Inside each plastic arm of a lecture chair is a structural core, and one design must serve both sides: 40,000 a year. Datum: midway between the two socket mouths; x outward, y to the rear, z up.

1. Sockets: level, 14.2 mm bore, 58 mm deep, opening outward at y = ±96.8.
2. A level M6 screw enters each socket from the side facing the other one, 15 mm behind the mouth, and must hold the core.
3. The side frame stands out to x = 4 up to z = 65. The core gets a 3 mm skin, which must clear it.
4. The armrest lies about 200 to 220 mm above the sockets. The chair should stay narrow.
5. On one side a writing tablet is welded to the front upright at z = 165. It loads the core with 285 N down at x = -205, y = -254.
6. On either side, 750 N may press on the armrest.

The tablet decides the section. Its load acts 273 mm from the foot of the front upright, which makes 78 Nm. On a 14 mm solid rod that is 290 MPa if one upright takes it all, and S355 yields at 355. A 14 x 2 tube would reach 391, so I keep the rod solid.

It is one loop in a single leaning plane, bent on a CNC bender. The ends turn inward and enter the sockets by 55 mm, where 0.2 mm of play allows only 0.2° of rock. Two sockets also stop the arm from turning.

The lower elbows have a 17.5 mm radius. The bend then ends right at the socket's mouth with the upright only 17 mm outside it. A larger radius would push the arm outward.

Each end is drilled and tapped M6, level, so the hole lies where vertical bending stresses the rod least. A 1.5 mm chamfer leads it in.

CAD program (CadQuery, mm):

```python
"""Arm core.

The origin lies 17 mm outside the brief's datum, and z leans 2 degrees outward with the loop.
"""

from math import atan2, cos, degrees, radians, sin, tan
import cadquery as cq

OVAL_H = 15
FOOT_Y = 213
HOOP_Y = 101
HOOP_H = 492
CROSS_D = 18
CROSS_HALF = 261
CROSS_Z = 436
RAKE = degrees(atan2(FOOT_Y - HOOP_Y, HOOP_H))
CROSS_Y = FOOT_Y - CROSS_Z * tan(radians(RAKE)) - (OVAL_H + CROSS_D) / 2 / cos(radians(RAKE))
ROD, SPIGOT, ROD_BEND, LEAD_IN = 14, 55, 17.5, 1.5  # the steel core, whose ends plug into the sockets
SOCKET_D = 14.2
ARM_X = 278
ARM_LEAN = 2
ARM_Y = 134
ARM_H = 206
ARCH = 13
CORNER_R = 22
ARCH_R = 500
ARM_SCREW_X = 246
SPIGOT_Y = CROSS_Y + (ROD - SOCKET_D) / 2  # a level screw, in the rod's neutral layer, draws it to the side of its socket


def rounded(points, radii):
    """An open polyline in space, with an arc at each inner corner."""
    points = [cq.Vector(*p) for p in points]
    edges, start = [], points[0]
    for before, corner, after, r in zip(points, points[1:], points[2:], radii):
        u, v = (before - corner).normalized(), (after - corner).normalized()
        half = u.getAngle(v) / 2
        setback = r / tan(half)
        arc_start, arc_end = corner + u * setback, corner + v * setback
        arc_mid = corner + (u + v).normalized() * (r / sin(half) - r)
        edges.append(cq.Edge.makeLine(start, arc_start))
        edges.append(cq.Edge.makeThreePointArc(arc_start, arc_mid, arc_end))
        start = arc_end
    edges.append(cq.Edge.makeLine(start, points[-1]))
    return cq.Wire.assembleEdges(edges)


def arm_path(reach):
    """An arm's centre line: the loop lies in the plane x = 0, and its ends turn in to the sockets."""
    half = [(-reach * cos(radians(ARM_LEAN)), -SPIGOT_Y, -reach * sin(radians(ARM_LEAN))), (0, -SPIGOT_Y, 0), (0, -ARM_Y, ARM_H)]
    return half + [(0, 0, ARM_H + ARCH)] + [(x, -y, z) for x, y, z in half[::-1]]


CORE_PATH, CORE_BENDS = arm_path(ARM_X - CROSS_HALF + SPIGOT), [ROD_BEND, CORNER_R, ARCH_R, CORNER_R, ROD_BEND]


def arm_rod():
    start, corner = cq.Vector(*CORE_PATH[0]), cq.Vector(*CORE_PATH[1])
    return (
        cq.Workplane(cq.Plane(origin=start, normal=corner - start))
        .circle(ROD / 2)
        .sweep(rounded(CORE_PATH, CORE_BENDS))
    )


core = arm_rod().faces("%PLANE").edges().chamfer(LEAD_IN)

# M6, across both spigots
screw_reach = ARM_X - ARM_SCREW_X
core_holes = (
    cq.Workplane("XZ", origin=(-screw_reach * cos(radians(ARM_LEAN)), 0, -screw_reach * sin(radians(ARM_LEAN))))
    .circle(3)
    .extrude(CROSS_Y + ROD, both=True)
)

result = core.cut(core_holes)
```
